- Joins a long arm to a lift's carriage. Datum: middle of its rear face, x forward, z up.
- Carriage: six M4 threads at y ±66.5, z 0 and ±34.5. Two 4 mm dowels stand 4 proud at (y 66.5, z 22) and (y -66.5, z -22).
- Arm foot: 40 wide, from z -14 to 34.5. Four M5 screws come from the front at y ±14, z 3 and 28. Three M4 come from behind at y -13, 0 and 13, z -10.
- A fixed cover, 117 wide, stands 2.5 behind the rear face.
- Worst steady load: 360 N upward on the arm, 231 ahead of the rear face.
- The arm must stay square, and return to the same level after the plate has been removed.
- Indoor air; 200 a year.

Squareness comes from a groove and not from screw holes. It is 40.1 wide for the 40 foot, 2 deep, and runs the full height so that a cutter passes straight through.

The plate is 8 thick. Under the groove 6 remain, which the M5 screws use as thread. The upward load tries to lift the foot's heel off the plate. If the foot pivots on its top edge, the three rear screws share about 360 x 225 / 44.5 = 1.8 kN. Their heads are sunk 3, which leaves 3 of metal beneath them. The heads stand out 1 and clear the fixed cover by 1.5.

Reamed holes with 0.03 of play fit the carriage's dowels, so the level returns after service. The six M4 heads are sunk 4.5 and lie below the front face.

6061-T6 plate, 144 x 79, is milled in two set-ups, one per face, and anodised with the fits masked.

The model, in OpenSCAD:

```openscad
// Carriage plate.

$fn = 96;

CLEAR = 4.5;  // M4
COUNTERBORE = 7.5;
EDGE = 0.5;
// the drill before a reamer is so much smaller, and goes so much deeper
REAM_STOCK = 0.2;
REAM_PAST = 1;
SLIP = 0.03;
DOWEL_D = 4;
DOWEL_ROOM = 4.5;
PLATE_W = 144;
CARRIAGE_Z = 184;
CARRIAGE_H = 79;
WING_T = 11;
CARRIAGE_T = 8;
CARRIAGE_SINK = 4.5;
CARRIAGE_HOLES = [for (side = [-1, 1], z = [-34.5, 0, 34.5]) [side * (PLATE_W - WING_T) / 2, z]];
ARM_GROOVE = 2;
ARM_PLAY = 0.1;
CARRIAGE_DOWELS = [for (side = [-1, 1]) [side * (PLATE_W - WING_T) / 2, side * 22]];  // they keep the arm level when the plate is refitted
ARM_Z = 170;
ARM_W = 40;
ARM_T = 8;
ARM_HOLES = [for (y = [-14, 14], z = [17, 42]) [y, z]];
HEEL_HOLES = [for (y = [-13, 0, 13]) [y, ARM_T / 2]];
HEEL_SINK = 3;
FRONT = 1;
BACK = -1;
EPS = 0.01;


// Children at the points on the plane x, with their z along the way.
module on_x(x, points, way = FRONT, z = 0) {
    for (p = points)
        translate([x, p[0], z + p[1]])
            rotate([0, way * 90, 0])
                children();
}

module bore(d, depth) {
    translate([0, 0, -depth])
        cylinder(d = d, h = depth + EPS);
}

module counterbore(sink, depth) {
    bore(CLEAR, depth);
    bore(COUNTERBORE, sink);
}

module ream(d, depth) {
    bore(d, depth);
    bore(round(10 * (d - REAM_STOCK)) / 10, depth + REAM_PAST);
}

module blank() {
    rotate([90, 0, 90])
        linear_extrude(CARRIAGE_T)
            hull() {
                square([PLATE_W - 2 * EDGE, CARRIAGE_H], center = true);
                square([PLATE_W, CARRIAGE_H - 2 * EDGE], center = true);
            }
}

difference() {
    blank();
    // the groove that squares the arm
    translate([CARRIAGE_T, 0, 0])
        cube([2 * ARM_GROOVE, ARM_W + ARM_PLAY, CARRIAGE_H + 2 * EPS], center = true);
    on_x(CARRIAGE_T, CARRIAGE_HOLES)
        counterbore(CARRIAGE_SINK, CARRIAGE_T + EPS);
    on_x(CARRIAGE_T, ARM_HOLES, z = ARM_Z - CARRIAGE_Z)
        bore(5, CARRIAGE_T + EPS);
    on_x(0, HEEL_HOLES, BACK, ARM_Z - CARRIAGE_Z)
        counterbore(HEEL_SINK, CARRIAGE_T + EPS);
    on_x(0, CARRIAGE_DOWELS, BACK)
        ream(DOWEL_D + SLIP, DOWEL_ROOM);
}
```
